Four short posts carry a mobile robot's cabinet above its chassis and leave an open slot for the laser scanners. Design the post; we need 240 a year.

Datum: the post's axis and the top of the chassis deck, a 6 mm steel plate that can be welded.
- The cabinet's 8 mm base plate lies 110 mm up, with an 11 mm hole on the axis.
- A 1.5 mm sheet wall wraps the two outward faces. It has a 4.5 mm hole 88 mm up, in the middle of the face toward the robot's side.
- The plastic covers begin 23 mm from the axis on those two sides.

About 100 kg stand on the four posts. At 1 g sideways, each takes 250 N across its top and up to 1 kN up or down. The cabinet must come off again from above.

Strength asks for little here. 250 N at 110 mm gives 27.5 N m at the foot; a solid 40 mm square has a section modulus of 10,700 mm³, so the stress is 2.6 MPa. The section is chosen for its joints instead: a broad foot to weld to the deck, metal for a deep thread on the axis, and flat faces for the sheet wall. At 20 mm from the axis, those faces leave room for the wall inside the covers.

I saw it from bright S235 bar, 110 mm long, mill its four long edges to a 3 mm radius, as such bar comes sharp, and drill it in a jig. The top has an M10 thread 15 mm deep, so the cabinet's bolts go in from above. The side has an M4 thread 8 mm deep at 88 mm, clear of the M10 hole. The post is coated after welding.

The part in CadQuery (millimetres):

```python
"""Corner post. z = 0 is the ground, so the deck's top lies at z = 177; x points toward the robot's side."""

import cadquery as cq

PITCH = {2.5: 0.45, 3: 0.5, 4: 0.7, 5: 0.8, 6: 1, 8: 1.25, 10: 1.5, 12: 1, 16: 1, 20: 1.5, 22: 1}  # from M12 the fine threads of sensors and buttons; M20 is EN 60423
POST = 40
POST_R = 3
CHASSIS_DECK_Z = 171
CHASSIS_DECK_T = 6
CHASSIS_TOP = CHASSIS_DECK_Z + CHASSIS_DECK_T
TOP_PLATE_Z = 287


def drill(body, plane, origin, d, depth):
    return body.cut(cq.Workplane(plane, origin=origin).circle(d / 2).extrude(-depth))


def tap_blind(body, plane, origin, m, depth):
    """A blind thread, with the tap drill's run-out under it."""
    body = drill(body, plane, origin, m, depth)
    return drill(body, plane, origin, m - PITCH[m], depth + 2 * PITCH[m])


SLOT_SCREW_Z = 265

post = (
    cq.Workplane("XY", origin=(0, 0, CHASSIS_TOP))
    .rect(POST, POST)
    .extrude(TOP_PLATE_Z - CHASSIS_TOP)
    .edges("|Z")
    .fillet(POST_R)
)
post = tap_blind(post, "XY", (0, 0, TOP_PLATE_Z), 10, 15)
post = tap_blind(post, "YZ", (POST / 2, 0, SLOT_SCREW_Z), 4, 8)

result = post
```
